The rear section of a drone's electronics cover. Datum: centre of the deck it stands on, y rearward, z up.

- It is glued to the front section at y 30, where the outline is 203 wide at z 1.4, 161 at z 72 and 99 at the top, z 110.
- It stands on a foam gasket pressed to 1.4 mm, and has an M3 thread in the deck at y 153.
- It covers a computer 100 x 72 x 34 centred at y 75.
- Fan 40 x 40 x 20, screw pitch 32, its rear face at y 136, z 44, blowing forward. A filter 37.4 across and 4 thick goes behind it.
- A 15 mm carbon boom crosses at y 127, z 96, with a satellite aerial 229 mm out on each side.
- Rain and spray; air must still get in.
- 60 a year.

Louvres, fan seat and boom sockets in one thin shell suit sintered nylon at this number. The walls are about 2 mm thick, and the outline narrows towards the rear. At the seam a frame turns inward, so the glue has a face wider than the wall. A 7 mm flange at the foot presses the gasket, and one ear at the back takes the screw.

The fan sits on a flat 44 mm square pad with four pilot holes. Behind it a 37.4 mm bore, 6 mm deep, holds the filter 2 mm clear of the fan. Six louvres, 26 mm wide and 3 mm high at a pitch of 4.6 mm, slope down at 45 degrees to the outside, to let air in and spray run out. The wall there is only 3.5 to 4.1 mm thick, so four louvres 4.8 mm high would leave level spray a straight way in, 0.7 to 1.3 mm high, through each. At 3 mm each louvre drops at least 0.5 mm more than its height, and level spray meets nylon. Spray that rises can still reach the filter. The water that the filter stops gathers on the bore's floor, 5.7 mm below the lowest louvre, and without a drain it would run on through the fan. So a drain slot 10 mm wide and 3 mm high slopes out at 45 degrees from the bore's lowest point. The nylon is thinnest between this slot and the pad's lower edge, 0.9 mm, which sintering still allows.

The boom is glued in a 15.2 mm bore. On each side a 20 mm boss lengthens its hold, since the aerials pull on long levers.

The model, in build123d:

```python
"""Canopy tail. The whole canopy is modelled, and all in front of the seam is cut away at the end."""

import math
from build123d import *

CABLE_GROMMET = 8
SKIN = 2
PRINT_HOLE = 3.8  # for 3 mm screws that stand far apart in printed pieces
CANOPY_FRONT = -138
GASKET_GAP = 1.4
FLANGE_W = 7
CANOPY_ROWS = [  # z, half width, y where the tail begins, tail's half width, tail's end, corner radius
    (GASKET_GAP, 106, 20, 50, 147, 22), (72, 84, 20, 40, 145, 14), (110, 58, -5, 22, 142, 8)]
CANOPY_EARS = [(-112, -95), (112, -95), (-112, 5), (112, 5), (0, 153)]
EAR_T = 4
SEAM_Y = 30  # the canopy is printed in two pieces
FAN_Y = 136
FAN_Z = 44
FAN_S = 40
FAN_PITCH = 32
FAN_BORE = 37.4
FILTER_GAP, FILTER_T, LOUVRES, LOUVRE_W, LOUVRE_H = 2, 4, (-11.5, -6.9, -2.3, 2.3, 6.9, 11.5), 26, 3  # each drops more than its height
DRAIN_W, DRAIN_H = 10, 3
BAR_Y = -110
BAR_Z = 119
BAR_SCREW_X = 37.5
BAR_PAD = (91, 22)
BAR_SEAL = (87, 18)
BAR_SEAL_GAP = 2
BAR_WAY = (14, 8)
NOSE_SCREWS = [(x, z) for z in (18, 46, 84) for x in (-25, 25)]
NOSE_WALL, NOSE_CABLES = 3, [(0, 18), (0, 62)]
AERIAL_X = 100
AERIAL_YS = (-66, -22)
AERIAL_Z = 32
BOOM_D = 15
BOOM_Y = 127
BOOM_Z = 96
CUT = Mode.SUBTRACT


def corners(x, y):
    return [(x, y), (-x, y), (-x, -y), (x, -y)]


def both_sides(half):
    """The points of an outline that is symmetric about x = 0."""
    return [*half, *[(-x, y) for x, y in reversed(half) if x]]


def boss(d, start, end, at=((0, 0),), on=Plane.XY, mode=Mode.ADD):
    with BuildSketch(on.offset(start), mode=Mode.PRIVATE) as s:
        with Locations(*at):
            Circle(d / 2)
    extrude(s.sketch, amount=end - start, dir=on.z_dir, mode=mode)


def bore(d, start, end, at=((0, 0),), on=Plane.XY):
    boss(d, start, end, at, on, CUT)


def pad(w, h, start, end, at=((0, 0),), r=0, on=Plane.XY, mode=Mode.ADD):
    with BuildSketch(on.offset(start), mode=Mode.PRIVATE) as s:
        with Locations(*at):
            RectangleRounded(w, h, r) if r else Rectangle(w, h)
    extrude(s.sketch, amount=end - start, dir=on.z_dir, mode=mode)


def pocket(w, h, start, end, at=((0, 0),), r=0, on=Plane.XY):
    pad(w, h, start, end, at, r, on, CUT)


def prism(points, start, end, r=0, on=Plane.XY, mode=Mode.ADD):
    with BuildSketch(on.offset(start), mode=Mode.PRIVATE) as s:
        Polygon(*points, align=None)
        if r:
            fillet(s.vertices(), r)
    extrude(s.sketch, amount=end - start, dir=on.z_dir, mode=mode)


FRONT = Plane.XZ  # x to the right, z up, normal toward -y
SIDE = Plane.YZ  # y to the right, z up, normal toward +x


def canopy_plan(row, inset=0, z=None):
    height, half, knee, tail, end, r = row
    with BuildSketch(Plane.XY.offset(height if z is None else z), mode=Mode.PRIVATE) as s:
        Polygon(*both_sides([(half - inset, CANOPY_FRONT + inset), (half - inset, knee - inset / 4), (tail - 0.7 * inset, end - inset)]), align=None)
        fillet(s.vertices(), r - inset)
    return s.sketch.faces()[0]


FAN_SCREWS = [(x, FAN_Z + z) for x, z in corners(FAN_PITCH / 2, FAN_PITCH / 2)]
keep = Keep.BOTTOM

base, shoulder, top = CANOPY_ROWS
aerials = [(y, AERIAL_Z) for y in AERIAL_YS]
with BuildPart() as p:
    loft([canopy_plan(row) for row in CANOPY_ROWS], ruled=True)
    with BuildPart(mode=CUT):
        loft([canopy_plan(base, 2.8, GASKET_GAP + SKIN), canopy_plan(shoulder, SKIN), canopy_plan(top, 1.4, top[0] - SKIN)], ruled=True)
        pocket(300, 2 * SKIN, 0, top[0], [(0, SEAM_Y)])
    loft([canopy_plan(base, FLANGE_W), canopy_plan(shoulder, FLANGE_W), canopy_plan(top, FLANGE_W - 2, top[0] - FLANGE_W)], ruled=True, mode=CUT)
    for x, y in CANOPY_EARS:
        boss(10, 0, EAR_T, [(x, y)])
        pad(*((10, 10) if x else (10, 9)), GASKET_GAP, EAR_T, [(x - math.copysign(5, x), y) if x else (x, y - 4.5)])
    bore(PRINT_HOLE, 0, EAR_T, CANOPY_EARS)
    pad(*BAR_PAD, top[0] - SKIN, BAR_Z, [(0, BAR_Y)], 4)
    pocket(*BAR_SEAL, BAR_Z - BAR_SEAL_GAP, BAR_Z, [(0, BAR_Y)], 2)
    bore(4.5, top[0] - SKIN, BAR_Z, [(-BAR_SCREW_X, BAR_Y), (BAR_SCREW_X, BAR_Y)])
    pocket(*BAR_WAY, top[0] - SKIN, BAR_Z, [(0, BAR_Y)], 3)
    pad(60, 82, -CANOPY_FRONT - NOSE_WALL, -CANOPY_FRONT - 1, [(0, 51)], 4, FRONT)  # on the front section: a flat seat for screws and cable grommets
    bore(3.2, -CANOPY_FRONT - 5, -CANOPY_FRONT, NOSE_SCREWS, FRONT)
    bore(CABLE_GROMMET, -CANOPY_FRONT - 5, -CANOPY_FRONT, NOSE_CABLES, FRONT)
    for side in (-1, 1):
        boss(15, side * (AERIAL_X - 8), side * AERIAL_X, aerials, SIDE)
        bore(11, side * (AERIAL_X - 12), side * (AERIAL_X - 4), aerials, SIDE)
        bore(6.5, side * (AERIAL_X - 12), side * AERIAL_X, aerials, SIDE)
        boss(BOOM_D + 5, side * 16, side * 46, [(BOOM_Y, BOOM_Z)], SIDE)
    bore(BOOM_D + 0.2, -60, 60, [(BOOM_Y, BOOM_Z)], SIDE)
    slats = FAN_Y + FILTER_GAP + FILTER_T  # a seat for fan and filter behind sloping louvres
    pad(FAN_S + 4, FAN_S + 4, 0.5 - shoulder[4], -FAN_Y, [(0, FAN_Z)], 4, FRONT)
    bore(FAN_BORE, -slats, -FAN_Y, [(0, FAN_Z)], FRONT)
    bore(2.3, -FAN_Y - 7, -FAN_Y, FAN_SCREWS, FRONT)
    for z in LOUVRES:
        low, high = FAN_Z + z - LOUVRE_H / 2, FAN_Z + z + LOUVRE_H / 2
        prism([(slats, low), (slats + 6, low - 6), (slats + 6, high - 6), (slats, high)], -LOUVRE_W / 2, LOUVRE_W / 2, on=SIDE, mode=CUT)
    low = FAN_Z - FAN_BORE / 2 - 0.1  # the drain starts just under the bore's floor
    high = low + DRAIN_H
    prism([(slats, low), (slats + 6, low - 6), (slats + 6, high - 6), (slats, high)], -DRAIN_W / 2, DRAIN_W / 2, on=SIDE, mode=CUT)
    split(bisect_by=FRONT.offset(-SEAM_Y), keep=keep)

result = p.part
```
